Base half of a desk planter with a screen. Datum: desk z = 0, planter's centre, face toward +y; mm.
- Upper half meets it at z 44: supplied egg skin, 100 wide, y −55 to 51.5. A rear dome, 20.6 wide, reaches y −61.5.
- Touch strips, 5 x 1, centred at z 45.2. Their contacts are two clips, 4 wide, astride this half's lip at y −13.6.
- Wire harnesses, up to five 0.8 wires stacked about z 26.5, run beside the tank, 38.5 from its axis at (0, −5).
- Tank legs end at z 7.8, x ±21.5, y −16 and 12; 2 x 6 screws from below. Its 6.4 spout at (22.5, −5) ends at z 3.
- Cell 34 x 52 x 10, centred at y 4.8, on a 3 mm pad.
- Port board underside z 9.55; screws at x −16.5 and 3.5, y −27.7. Socket at x −8.6, z 12.4; plug push 40 N.
- Port flap 31 x 8.8; stems 2.4 at x 1.6 and 13.8, z 13.4; button pin 2.8 at x 7.6.
- Air-sensor board underside z 42.9; holes 1.6 at (±11.5, −47.3).
- Six feet, 8 x 2.
- Drips; 50,000 yearly.

So many seats in one piece call for injection moulding. ABS takes screws and adhesive. Everything opens upward or downward except the port pocket and its holes, which one slide forms.

The wall is 2.5 mm and most ribs are 1.2 mm at the tip, so that the skin sinks little. A lip inside the joint, 5.5 mm high at the strips and 2.3 mm under the face, lines up the upper half and sheds drips.

Four towers meet the tank's legs. The screw heads sit in 4.4 mm wells, which the 8 mm feet cover. A collar round the spout keeps its water out of the case, and a 3 x 10 mm slot drains what still gets in, except between the port bosses. There the two boss ribs, the port wall and the cell's wall would hold water up to z 9.25, 0.3 mm below the port board, so that bay has its own slot through the floor, 8 mm along x and 3 mm along y, centred at (−9.5, −25).

The nearer port boss takes 24 N of the plug's push. A rib ties each boss to the port wall and the cell's wall, which keeps bending near 5 MPa.

Four vents in the rear bulge admit room air to the sensor, and a partition keeps the case's air away.

The model, in FreeCAD:

```python
"""Lower shell."""

import math
import FreeCAD as App
import Part
from FreeCAD import Vector

SEAM, TOP, SOLE, WALL = 44, 96, 1, 2.5
UPPER = ((SEAM, 50, 51.5, -55, 0.08, 0.07), (58, 49.6, 51.2, -54.7, 0.08, 0.07), (78, 50.8, 50, -52, 0.09, 0.07), (TOP, 41, 37.5, -46, 0.04, 0), (TOP, 31, 26, -36, 0, 0))
LOWER = (UPPER[0], (31, 49.7, 51.2, -54.7, 0.08, 0.07), (19, 46, 51, -54.5, 0.04, 0.07), (SOLE, 40.5, 35, -42.5, 0.12, 0), (SOLE, 26, 25, -26, 0.04, 0))
DOME = ((SEAM, 10.3, -44.5, -61.5, 0.13, 0), (51, 10.1, -44.7, -61.3, 0.13, 0), (54.2, 8.2, -46.8, -59.2, 0.1, 0), (54.2, 2, -51.8, -54.2, 0, 0))
BULGE = (DOME[0], (37.5, 10.1, -44.7, -61.3, 0.13, 0), (34, 8, -47, -59, 0.1, 0), (34, 2, -51.8, -54.2, 0, 0))
LIP_OUT = 1.22
LIP_IN = 2.42
LIP_LEAN = 0.12
LIP_IN_LEAN = 0.07
LIP_FRONT, LIP_REAR, LIP_STEP_Y = 46.3, 49.5, 15
STRIP_Z = 45.2
STRIP_H = 5
STRIP_R = 1
STRIP_FRONT, STRIP_REAR = 12.2, -70.4
CONTACT_AT = -13
CONTACT_W = 4
CONTACT_SEAT = LIP_REAR - 0.3
POT_Y = -5
PILOT_D, CLEAR_D, BOSS_D, PILOT_DEPTH, CLAMP = 1.6, 2.3, 4.2, 5.4, 1.8
OVERFLOW_X = 22.5
SPOUT_D = 6.4
TOWERS = [(x, y) for x in (-21.5, 21.5) for y in (-16, 12)]
FEET = [*TOWERS, (0, -24.5), (0, 24)]
FOOT_D, FOOT_H, WELL_D, TOWER_D, TOWER_Z = 8, 2, 4.4, 7.6, 7.8
SPOUT_PLAY, WEEP = 0.4, (3, 10)  # a slot opposite the overflow drains the case, below the cell
PORT_WEEP, PORT_WEEP_AT = (8, 3), (-9.5, -25)  # another drains the closed bay under the port board, beside the rear foot
CELL_W = 34
CELL_L = 52
CELL_Y = 4.8
RIB_T, CRADLE_Z, CRADLE_X, CRADLE_W, CRADLE_PLAY = 1.2, 15.5, 10, 9, 0.3
CRADLE_REAR, CRADLE_FRONT = (CELL_Y + side * (CELL_L / 2 + CRADLE_PLAY + RIB_T / 2) for side in (-1, 1))
GUIDE_ANGLES, GUIDE_R, GUIDE_Z, GUIDE_SLOT = (30, 150, 215, 325), 38.5, 29, 2.4
PORT_BOARD_Z, PORT_HOLES = 9.55, [(-16.5, -27.7), (3.5, -27.7)]
DOME_BOARD_Z = 42.9
SHELF_X = 11.5
SHELF_Y = -45.5
PEG_D = 1.4
PEG_Y = -47.3
DOME_T = 1.1
DOME_BACK = -51.5
BULGE_T = 2.35
BULGE_LIP = 2
TONGUE_SLOT = 15
VENTS, VENT_W, VENT_L, VENT_Y, VENT_PITCH = 4, 1.4, 2.9, -56.2, 2.6
PORT_W, PORT_H, PORT_Z, PORT_BACK, PORT_WALL, PORT_ROOF = 31.4, 9.2, 12.4, -38.6, 1.2, 1.8
USB_X = -8.6
USB_HOLE = (9.4, 3.7)
BUTTON_X = 7.6
BUTTON_D = 2.8
STEMS = (1.6, 13.8)
STEM_Z = PORT_Z + 1
STEM_D = 2.4


def slope(degrees):
    return math.tan(math.radians(degrees))


def skin_point(rows, t, angle, inset=0.0):
    """A point of a skin, inset under it: t runs from the seam (0) to the flat end (1), angle round it from +x."""
    def at(t, angle):
        blend = rows
        while len(blend) > 1:
            blend = [[a + (b - a) * t for a, b in zip(p, q)] for p, q in zip(blend, blend[1:])]
        z, half, front, rear, full, blunt = blend[0]
        c, s = math.cos(math.radians(angle)), math.sin(math.radians(angle))
        swell = 1 + (full + blunt * s) * (2 * c * s) ** 2
        return Vector(half * c * swell, (front + rear) / 2 + (front - rear) / 2 * s * swell, z)
    outward = (at(t, angle + 0.1) - at(t, angle - 0.1)).cross(at(t + 0.001, angle) - at(t - 0.001, angle))
    outward.normalize()
    rise = math.copysign(1, rows[-1][0] - rows[0][0])
    point = at(t, angle) - outward * (rise * inset)
    return Vector(point.x, point.y, {0: rows[0][0], 1: rows[-1][0] - rise * inset}.get(t, point.z))


def closed_spline(points):
    curve = Part.BSplineCurve()
    curve.interpolate(Points=points, PeriodicFlag=True, Parameters=[float(k) for k in range(len(points) + 1)])
    return Part.Wire([curve.toShape()])


def ring(rows, t, inset=0.0):
    return closed_spline([skin_point(rows, t, 22.5 + k * 11.25, inset) for k in range(32)])


def egg(rows, inset=0.0):
    """The solid inside a skin."""
    return Part.makeLoft([ring(rows, k / 12, inset) for k in range(13)], True, False, False, 8)


def band(rows, *levels):
    """A solid on the seam's outline between two (z, inset) levels."""
    return Part.makeLoft([ring(rows, 0, inset).translated(Vector(0, 0, z - SEAM)) for z, inset in levels], True, True)


def on_seam(angle, inset=0.0, z=SEAM):
    """An upright plane on the seam that looks outward; its y is up."""
    along = skin_point(UPPER, 0, angle + 0.1) - skin_point(UPPER, 0, angle - 0.1)
    along.normalize()
    up = Vector(0, 0, 1)
    return App.Placement(skin_point(UPPER, 0, angle, inset) + Vector(0, 0, z - SEAM), App.Rotation(along, up, along.cross(up), "ZXY"))


def peg(d, tip, root, draft=0.5):
    """A boss or hole along z: d across at its tip, wider toward its root."""
    way = math.copysign(1, root - tip)
    return Part.makeCone(d / 2, d / 2 + abs(root - tip) * slope(draft), abs(root - tip), Vector(0, 0, tip), Vector(0, 0, way))


def rib(length, width, tip, root, draft=0.5):
    """A block along z: length x width at its tip, larger toward its root."""
    more = 2 * abs(root - tip) * slope(draft)
    wires = []
    for z, m in ((tip, 0), (root, more)):
        x, y = (length + m) / 2, (width + m) / 2
        wires.append(Part.makePolygon([Vector(-x, -y, z), Vector(x, -y, z), Vector(x, y, z), Vector(-x, y, z), Vector(-x, -y, z)]))
    return Part.makeLoft(wires, True, True)


def spread(shape, *points):
    """Copies of a shape at (x, y) points."""
    return [shape.translated(Vector(x, y, 0)) for x, y in points]


def rounded_rectangle(length, width, radius, place):
    """A wire centred on a placement, in its xy plane."""
    arcs = []
    for k, (i, j) in enumerate(((1, 1), (-1, 1), (-1, -1), (1, -1))):
        centre = Vector(i * (length / 2 - radius), j * (width / 2 - radius), 0)
        angles = [math.radians(90 * k + a) for a in (0, 45, 90)]
        arcs.append([centre + Vector(radius * math.cos(a), radius * math.sin(a), 0) for a in angles])
    edges = []
    for arc, following in zip(arcs, arcs[1:] + arcs[:1]):
        edges += [Part.Arc(*arc).toShape(), Part.LineSegment(arc[2], following[0]).toShape()]
    return Part.Wire(edges).transformed(place.toMatrix())


def strip_notches(grow=0.1):
    """What the two touch strips take out of the seam."""
    notches = []
    for angle, length in ((STRIP_REAR, 50), (STRIP_FRONT, -45)):
        place = on_seam(angle, z=STRIP_Z) * App.Placement(Vector(length / 2, 0, -22), App.Rotation())
        outline = rounded_rectangle(abs(length) + 2 * grow, STRIP_H + 2 * grow, STRIP_R + grow, place)
        notches.append(Part.Face(outline).extrude(place.Rotation.multVec(Vector(0, 0, 44))))
    notch = notches[0].fuse(notches[1]).removeSplitter()
    return [notch, notch.mirror(Vector(0, 0, 0), Vector(1, 0, 0))]


def seam_step():
    """What lies above the lip, which is lower under the face."""
    points = [(-70, LIP_REAR), (LIP_STEP_Y, LIP_REAR), (LIP_STEP_Y + 2, LIP_FRONT), (70, LIP_FRONT), (70, 60), (-70, 60), (-70, LIP_REAR)]
    return Part.Face(Part.makePolygon([Vector(-70, y, z) for y, z in points])).extrude(Vector(140, 0, 0))


def on_port(x, y, z):
    """An upright plane that looks to the rear."""
    return App.Placement(Vector(x, y, z), App.Rotation(Vector(1, 0, 0), 90))


def port_pocket():
    depth = 50
    more = depth * slope(0.7)
    return Part.makeLoft([
        rounded_rectangle(PORT_W, PORT_H, 1.3, on_port(0, PORT_BACK, PORT_Z)),
        rounded_rectangle(PORT_W + 2 * more, PORT_H + 2 * more, 1.3 + more, on_port(0, PORT_BACK - depth, PORT_Z)),
    ], True, True)


def behind(y, lean):
    """What lies to the rear of a leaning plane that crosses the seam at y."""
    box = Part.makeBox(100, 100, 100, Vector(-50, -50, 0))
    place = App.Placement(Vector(0, y, SEAM), App.Rotation(Vector(0, 0, 1), Vector(0, -1, slope(lean))))
    return box.transformed(place.toMatrix())


# a forked rib that holds a harness beside the tank
guide = rib(24, RIB_T, GUIDE_Z, SOLE).translated(Vector(GUIDE_R + 9, 0, 0))
guide = guide.cut(rib(GUIDE_SLOT, 4, GUIDE_Z - 5, GUIDE_Z + 1, 1).translated(Vector(GUIDE_R, 0, 0)))

room = egg(LOWER, WALL)
room = room.cut(spread(peg(TOWER_D, TOWER_Z, SOLE, 1), *TOWERS))
room = room.cut(spread(peg(SPOUT_D + 2 * (SPOUT_PLAY + RIB_T), TOWER_Z, SOLE, 1), (OVERFLOW_X, POT_Y)))  # keeps the overflow's water out of the case
room = room.cut(spread(peg(BOSS_D, PORT_BOARD_Z, SOLE), *PORT_HOLES))
room = room.cut(spread(rib(RIB_T, 18, PORT_BOARD_Z - 0.3, SOLE), *[(x, CRADLE_REAR - 9) for x, _ in PORT_HOLES]))  # takes the push of the charging plug, and backs the cell's wall
room = room.cut(spread(rib(CELL_W + 2, RIB_T, CRADLE_Z, SOLE), (0, CRADLE_REAR)))  # a wall between the cell and the port board's edge
room = room.cut(spread(rib(CRADLE_W, RIB_T, CRADLE_Z, SOLE), (-CRADLE_X, CRADLE_FRONT), (CRADLE_X, CRADLE_FRONT)))
room = room.cut(spread(rib(TONGUE_SLOT + 3, RIB_T, DOME_BOARD_Z, PORT_Z), (0, DOME_BACK - DOME_T / 2)))  # the bulge's partition
room = room.cut(spread(rib(PORT_W + 2 * PORT_ROOF, 20, PORT_Z + PORT_H / 2 + PORT_ROOF, SOLE, 0.6), (0, PORT_BACK + PORT_WALL - 10)))
room = room.cut(spread(rib(PEG_D + 0.1, 10, DOME_BOARD_Z, PORT_Z), (-SHELF_X, SHELF_Y - 5), (SHELF_X, SHELF_Y - 5)))
room = room.cut([guide.transformed(App.Placement(Vector(0, POT_Y, 0), App.Rotation(Vector(0, 0, 1), a)).toMatrix()) for a in GUIDE_ANGLES])

lip = band(UPPER, (SEAM, LIP_OUT), (LIP_REAR + 1, LIP_OUT + LIP_LEAN))
lip = lip.cut(band(UPPER, (SEAM, LIP_IN), (LIP_REAR + 1, LIP_IN - LIP_IN_LEAN)))
lip = lip.cut(seam_step())
lip = lip.cut(spread(rib(2 * DOME[0][1] + 0.4, 10, SEAM - 1, LIP_REAR + 1, 1), (0, DOME_BACK)))
lip = lip.cut(spread(rib(8, CONTACT_W + 0.8, CONTACT_SEAT, LIP_REAR + 1, 2), *[(side * 48, on_seam(CONTACT_AT, LIP_IN).Base.y) for side in (-1, 1)]))

dome_lip = band(DOME, (SEAM, DOME_T + 0.12), (SEAM + BULGE_LIP, DOME_T + 0.22))
dome_lip = dome_lip.cut(band(DOME, (SEAM, BULGE_T - 0.08), (SEAM + BULGE_LIP, BULGE_T - 0.12)))
dome_lip = dome_lip.common(behind(DOME_BACK - DOME_T - 0.3, -3))

chamber = egg(BULGE, BULGE_T).common(behind(DOME_BACK - DOME_T, 1))
chamber = chamber.fuse(rib(TONGUE_SLOT, 4, DOME_BOARD_Z, SEAM + 1, 1).translated(Vector(0, DOME_BACK - 1, 0)))

shell = egg(LOWER).fuse(egg(BULGE)).removeSplitter()
shell = shell.cut(room)
shell = shell.cut(chamber)
rim = band(UPPER, (SEAM - 3, LIP_OUT - 0.08), (LIP_REAR, LIP_OUT - 0.03))
shell = shell.cut([notch.cut(rim) for notch in strip_notches()])
shell = shell.fuse(lip)
shell = shell.fuse(dome_lip)
shell = shell.fuse(spread(peg(PEG_D - 0.1, DOME_BOARD_Z + 2, DOME_BOARD_Z, 1), (-SHELF_X, PEG_Y), (SHELF_X, PEG_Y)))
shell = shell.cut(port_pocket())
holes = [Part.Face(rounded_rectangle(*USB_HOLE, 0.5, on_port(USB_X, PORT_BACK, PORT_Z))).extrude(Vector(0, 2, 0))]
holes.append(Part.makeCylinder(BUTTON_D / 2 + 0.5, 2, Vector(BUTTON_X, PORT_BACK, PORT_Z), Vector(0, 1, 0)))
holes += [Part.makeCylinder(STEM_D / 2, 2, Vector(x, PORT_BACK, STEM_Z), Vector(0, 1, 0)) for x in STEMS]
shell = shell.cut(holes)
shell = shell.cut(spread(peg(FOOT_D + 0.4, FOOT_H, 0, 3), *FEET))
shell = shell.cut(spread(peg(SPOUT_D + 2 * SPOUT_PLAY, 0, TOWER_Z + 1, 1), (OVERFLOW_X, POT_Y)))
shell = shell.cut(spread(rib(*WEEP, 0, TOWER_Z, 3), (-OVERFLOW_X, POT_Y)))
shell = shell.cut(spread(rib(*PORT_WEEP, 0, TOWER_Z, 3), PORT_WEEP_AT))
shell = shell.cut(spread(peg(WELL_D, TOWER_Z - CLAMP, 0, 1), *TOWERS))
shell = shell.cut(spread(peg(CLEAR_D, TOWER_Z + 1, 0), *TOWERS))
shell = shell.cut(spread(peg(PILOT_D - 0.05, PORT_BOARD_Z - PILOT_DEPTH, PORT_BOARD_Z + 1), *PORT_HOLES))
shell = shell.cut(spread(rib(VENT_W, VENT_L, 39, 33, 1), *[((k - (VENTS - 1) / 2) * VENT_PITCH, VENT_Y) for k in range(VENTS)]))  # air for the humidity sensor

result = shell
Part.show(result)
```
